- Closes one end of a pivot on a robot's arm. It keeps the pin from sliding out and from turning in its fork.
- Pin: 30 mm in diameter, with an M10 thread in its end. It stands 0.5 mm proud of the fork's outer face.
- A 4 mm dowel stands 3.5 mm out of the same face, 22 mm from the pin's axis.
- The fork's nearest edges lie 28 mm from the pin's axis on the arm's links, and 26 mm at the back of the pedestal. The forearm's upper edge is rounded to 6 mm.
- Friction in the joint's bushes tries to turn the pin with up to 47 N·m, shared by the caps at both ends.
- Nothing may stick out that could catch on a car door or on cables.
- Outdoors, often wet.
- Eight on each robot, 80 a year.

Because the pin stands proud, the cap is clamped to the pin and never squeezes the fork. A single M10 countersunk screw does it, and its head lies flush in a cap 8 mm high.

The dowel passes the turning load to the fork. Half of 47 N·m at 22 mm is 1.07 kN, or 85 MPa of shear in the 4 mm dowel. The cap's dowel hole is 4.5 mm wide and 4 mm deep. The dowel enters it by 3 mm, so it never bottoms, and at least 1.1 mm of metal stays above the hole.

A diameter of 52 mm keeps the rim 2 mm inside the links' edges and flush with the pedestal's back. A 60 mm cap would overhang them by 2 mm and 4 mm, and stand up to 6.5 mm clear of the forearm's rounded edge, so a cable could hook behind it. At 52 mm the gap at the forearm is 2 mm, which only a thin wire can enter. Outside the dowel hole 1.75 mm of metal is left, which is enough because the dowel pushes along the rim and not out through it. The rim is 4.5 mm high, as 3.5 mm would leave only 0.3 mm above the hole. From the rim the face rises as a cone toward the screw, so cables and trim slide over it. With 80 round pieces a year, turning and parting from 6061 bar is the plain choice, and anodising keeps the wet off.

The part in build123d (millimetres):

```python
"""Pivot cap."""

import math
from build123d import *

CAP_D = 52  # stays within the fork's edges, so that no cable hooks behind the rim
CAP_H = 8
CAP_DOWEL_R = 22
X = Vector(1, 0, 0)
Z = Vector(0, 0, 1)
CUT = Mode.SUBTRACT


def facing(point, out, x=None):
    """The place at point whose z looks along out."""
    return Plane(origin=point, z_dir=out, x_dir=x).location


def closed(bends):
    """The face inside straights that join bends, each a single point or an arc's three."""
    edges = [Edge.make_three_point_arc(*bend) for bend in bends if len(bend) == 3]
    edges += [Edge.make_line(a[-1], b[0]) for a, b in zip(bends, bends[1:] + bends[:1]) if (a[-1] - b[0]).length > 1e-6]
    return Face(Wire.combine(edges)[0])


def outline(*corners):
    """A polygon through corners (x, y) or (x, y, fillet radius)."""
    points, bends = [Vector(*c[:2]) for c in corners], []
    for k, (corner, p) in enumerate(zip(corners, points)):
        if len(corner) < 3 or not corner[2]:
            bends.append([p])
            continue
        a, b = (points[k - 1] - p).normalized(), (points[(k + 1) % len(points)] - p).normalized()
        half, r = math.acos(a.dot(b)) / 2, corner[2]
        bends.append([p + a * (r / math.tan(half)), p + (a + b).normalized() * (r / math.sin(half) - r), p + b * (r / math.tan(half))])
    return closed(bends)


def turned(*corners, mode=Mode.ADD):
    """Revolves the half section (r, z) about z."""
    revolve(Plane.XZ * outline(*corners), Axis.Z, mode=mode)


def rods(points, d, length, way=Z, mode=Mode.ADD):
    with Locations(*[facing(p, way) for p in points]):
        Cylinder(d / 2, length, align=(Align.CENTER, Align.CENTER, Align.MIN), mode=mode)


def holes(points, d, depth, out=Z):
    """Holes from points on a face that looks along out."""
    rods(points, d, depth, -out, CUT)


with BuildPart() as cap:
    turned((5.5, 0), (CAP_D / 2, 0), (CAP_D / 2, 4.5), (16, CAP_H), (11.2, CAP_H), (5.5, CAP_H - 5.7))
    holes([X * CAP_DOWEL_R], 4.5, 4, -Z)  # a dowel keeps cap and pin from turning in the fork

result = cap.part
```
